The front wall of a sack hopper leads food powder down into a 140 mm tube that rises backwards at 60 degrees. The powder enters by a window in the tube's upper side, 120 mm wide with 10 mm corner radii, which starts at the wall's upper face. Measure from the point where the wall's upper face crosses the tube's axis. The side walls' inside faces are 140 mm apart at 17 mm in front and 10 mm up, and 460 mm apart at 481 mm in front and 277.5 mm up; from there they stand upright to 347.5 mm, where they turn out into a 24 mm rim with a 13 mm lip. The goods weigh up to 320 N and slide with friction up to 0.5, operators rest 25 kg sacks on the top edge, and the hopper is washed between products. Yearly need: 100.

Between the given points the wall rises 267.5 mm over 463 mm, which is 30 degrees. Its slope of 0.577 beats the friction of 0.5, so goods slide off it. But on each side of the tube the wall runs down to 10 mm up, while the lowest point of the window's edge is about 23 mm up. Left open, the two pockets there would be 13 mm deep and hold powder and washing water. So a cover of 1.5 mm 304 sheet, folded once, closes each pocket from the window's edge to the side wall and the back wall, whose inside face rises from 17 mm in front and 10 mm up to 74 mm behind and 277.5 mm up. The cover's front panel falls at 41 degrees, its rear panel at 61 and the fold between them at over 32. Its seam with this wall falls at 27 degrees, a slope of 0.51: a cover that fell sideways at 30 degrees would meet the wall in a valley of 22 degrees, whose slope of 0.41 would hold powder. At the window's corner a depth of 0.6 mm is left, which the weld fills.

The covers go in last, from above, when the four walls stand. Their undersides stop at least 0.3 mm short of the side and back walls as a root gap. They are welded all round, and the welds slope over their upper edges, so that no step is left.

I make the wall from one piece of 1.5 mm 304 sheet, laser-cut and folded with 1.5 mm inside radii: the slope, a 70 mm upright collar, a 24 mm rim turned outward and a 13 mm lip turned down. Rim and lip stiffen the edge that the sacks rest on and keep the raw edge away from hands.

At 30 degrees the wall stands square to the tube, so the cut-out for it is a plain arc of 70.15 mm radius. That leaves 0.15 mm for the weld. The collar's ends stop 0.3 mm short of the side walls as a root gap, and the rim's ends are cut at an angle towards its neighbours at the corners. There the gap is 0.4 mm at the outer fold but widens to 4.7 mm at the inner one, and the lips' ends stand 2.5 mm apart, so slivers of sheet are let in at rim and lip as each corner is welded. The model below has the covers in place, but still lacks these slivers.

CAD program (FreeCAD, mm):

```python
"""Hopper front."""

from math import atan2, copysign, cos, degrees, radians, sin, tan

import FreeCAD as App
import Part
from FreeCAD import Vector

SHEET = 1.5
SEAM = 0.3  # root gap of welded seams
SLOPE = 60
TUBE_R = 70
HOPPER_W = 460
HOPPER_OUT = 555
THROAT_OUT = 20
COLLAR = 70
RIM = 24
LIP = 13
# Underside of the right pocket's cover: corners within the tube (cut off there), on this wall, where side and back walls meet, and on the back wall
COVER = [(51.3, -32, 17.1), (119.8, -165.1, 93.9), (93.1, -4.2, 49.2), (59.5, 6.7, 81)]

X = Vector(1, 0, 0)


def yz(out):
    """Level and upright parts of a step out from the tube's axis."""
    return -out * sin(radians(SLOPE)), out * cos(radians(SLOPE))


FRONT_Y, COLLAR_Z = yz(HOPPER_OUT)
THROAT_Y, THROAT_Z = yz(THROAT_OUT)


def face(*corners):
    """A flat face from its corners."""
    return Part.Face(Part.makePolygon([*corners, corners[0]]))


def folded(t, rows):
    """Sheet folded about lines along X, with an inside radius of t. A row (x, y, z) is an end or a fold of its face, from -x to x; the metal lies to the left."""
    points = [Vector(0, y, z) for _, y, z in rows]
    legs = [(b - a).normalize() for a, b in zip(points, points[1:])]
    turns = [0, *(atan2(a.cross(b).x, a.dot(b)) for a, b in zip(legs, legs[1:])), 0]
    radii = [2 * t if turn > 0 else -t for turn in turns]
    backs = [r * tan(turn / 2) for r, turn in zip(radii, turns)]
    parts = []
    for k, along in enumerate(legs):
        normal = X.cross(along)
        start = points[k] + along * backs[k]
        end = points[k + 1] - along * backs[k + 1]
        a, b = X * rows[k][0], X * rows[k + 1][0]
        flat = face(start - a, start + a, end + b, end - b).extrude(normal * t)
        parts.append(flat)
        turn, r = turns[k + 1], radii[k + 1]
        if turn:
            edge = face(end - b, end + b, end + b + normal * t, end - b + normal * t)
            bend = edge.revolve(end + normal * r, X * copysign(1, turn), degrees(abs(turn)))
            parts.append(bend)
    return parts[0].multiFuse(parts[1:]).removeSplitter()


def panel(*corners):
    """A triangle of sheet, from the corners of its underside, anticlockwise as seen from above."""
    a, b, c = (Vector(*p) for p in corners)
    normal = (b - a).cross(c - a).normalize()
    return face(a, b, c).extrude(normal * SHEET)


# Slope, collar, rim and lip
x = HOPPER_W / 2 - SEAM
rim = (x + RIM - 2 * SHEET, FRONT_Y - RIM)
top = COLLAR_Z + COLLAR
wall = folded(
    SHEET,
    [
        (TUBE_R, THROAT_Y, THROAT_Z),
        (x, FRONT_Y, COLLAR_Z),
        (x, FRONT_Y, top),
        (*rim, top),
        (*rim, top - LIP),
    ],
)

# Covers over the pockets beside the tube, drawn with a sharp fold and sunk into the wall as they are welded
foot, front, side, back = COVER
cover = panel(foot, front, side).fuse(panel(foot, side, back))
wall = wall.fuse(cover).fuse(cover.mirror(Vector(0, 0, 0), X))

# The slope is square to the tube, whose axis runs through the origin
axis = Vector(0, cos(radians(SLOPE)), sin(radians(SLOPE)))
tube = Part.makeCylinder(
    TUBE_R + SEAM / 2,
    4 * TUBE_R,  # past the covers
    axis * (-2 * TUBE_R),
    axis,
)

result = wall.cut(tube).removeSplitter()
Part.show(result)
```
